- Closes the back of a cassette holding thirteen wafer frames, while people count the frames from behind. It also shields the rear edge of the clear top cover from dust.
- Positions in mm from the frames' centre; heights from the rails' underside.
- Side plates: rear faces 194 behind centre, 394.4 over the outsides. From 19 to 166.5 high they are 18 thick, 358.4 apart; above that a groove leaves 3 of thickness up to 176.5.
- Each plate has M3 threads 8 deep, 188.2 from the centreline, 25 and 160.5 high.
- Top cover: 5 thick, underside 166.5 high, rear edge 192 behind. It is replaced by sliding it out rearward.
- Frames: 1.5 thick, undersides from 30.2 up at 10 pitch, rear edges 190 behind, 192 at most.
- Handling loads only; other parts stop the frames.
- Yearly need 300. Cleanroom, 10 to 60 °C, DI water washing.

This is a wide, lightly loaded panel that must come off whenever the top cover is changed. Laser-cut and bent sheet does that without tooling. 5052-H32 accepts the 1.6 inside bends in 1.52 sheet, and black anodising finishes it.

- **Window:** 44 wide, from 33 to 164 high. Twelve frames show directly. The lowest lies 1.3 below the edge and is seen only from about 18 degrees above, a weak point.
- **Flanges:** both are 12 deep. Beside the window only 14 of sheet remains below and 10 above, so the flanges provide the stiffness there. The upper one laps 8.5 over the top cover with a gap of 1, which keeps falling dust from its rear edge.
- **Length:** the flanges are 357 long, so the lower one enters between the plates with 0.7 each side.
- **Ears:** flat ends take four M3 screws and stop 1.2 inside the body's sides. They end below the upper bend. At the lower bend, reliefs 2 wide and 5 high let the flange fold without tearing the ears.

The model, in OpenSCAD:

```openscad
// Rear cover. A shallow channel with a flat ear at each end; its inner face is on y = 0.

$fn = 96;

WIDTH = 394.4;
PLATE_T = 18;
DECK_Z = 19;
LEDGE_Z = 166.5;
HALF = WIDTH / 2;
CLEARANCE_3 = 3.4;
PANEL_T = 1.52;
PANEL_R = 1.6;
PANEL_W = 392;
PANEL_TOP = 174;
FLANGE_L = 357;
FLANGE_W = 12;
RELIEF_W = 2;
RELIEF_H = 5;
WINDOW_W = 44;
WINDOW_H = 131;
WINDOW_Z = 98.5;
WINDOW_R = 4;
EAR_R = 2;
PANEL_SCREW_X = PLATE_T / 2;
PANEL_SCREW_ZS = [25, 160.5];
eps = 0.01;

// Rectangle from the origin, with its two corners on the +x side rounded
module end_rounded(w, h, r) {
    hull() {
        square([w - r, h]);
        for (y = [r, h - r])
            translate([w - r, y]) circle(r);
    }
}

module section() {
    height = PANEL_TOP - DECK_Z;
    translate([PANEL_T - FLANGE_W, DECK_Z])
        difference() {
            end_rounded(FLANGE_W, height, PANEL_R + PANEL_T);
            translate([-eps, PANEL_T])
                end_rounded(FLANGE_W - PANEL_T + eps, height - 2 * PANEL_T, PANEL_R);
        }
}

// Relief slot, open at the bottom edge of the ear
module relief() {
    straight = RELIEF_H - RELIEF_W / 2;
    translate([(FLANGE_L + RELIEF_W) / 2, DECK_Z + straight])
        circle(d = RELIEF_W);
    translate([FLANGE_L / 2 - 2 * eps, DECK_Z - eps])
        square([RELIEF_W + 2 * eps, straight + eps]);
}

module ear() {
    difference() {
        translate([FLANGE_L / 2 - eps, DECK_Z])
            end_rounded((PANEL_W - FLANGE_L) / 2 + eps, LEDGE_Z - DECK_Z, EAR_R);
        relief();
        for (z = PANEL_SCREW_ZS)
            translate([HALF - PANEL_SCREW_X, z]) circle(d = CLEARANCE_3);
    }
}

module window() {
    translate([0, WINDOW_Z])
        offset(r = WINDOW_R)
            square([WINDOW_W - 2 * WINDOW_R, WINDOW_H - 2 * WINDOW_R], center = true);
}

difference() {
    union() {
        rotate([90, 0, 90])
            linear_extrude(height = FLANGE_L, center = true) section();
        // ears
        for (side = [0, 1])
            mirror([side, 0, 0])
                translate([0, PANEL_T, 0]) rotate([90, 0, 0])
                    linear_extrude(height = PANEL_T) ear();
    }
    translate([0, PANEL_T + eps, 0]) rotate([90, 0, 0])
        linear_extrude(height = PANEL_T + 2 * eps) window();
}
```
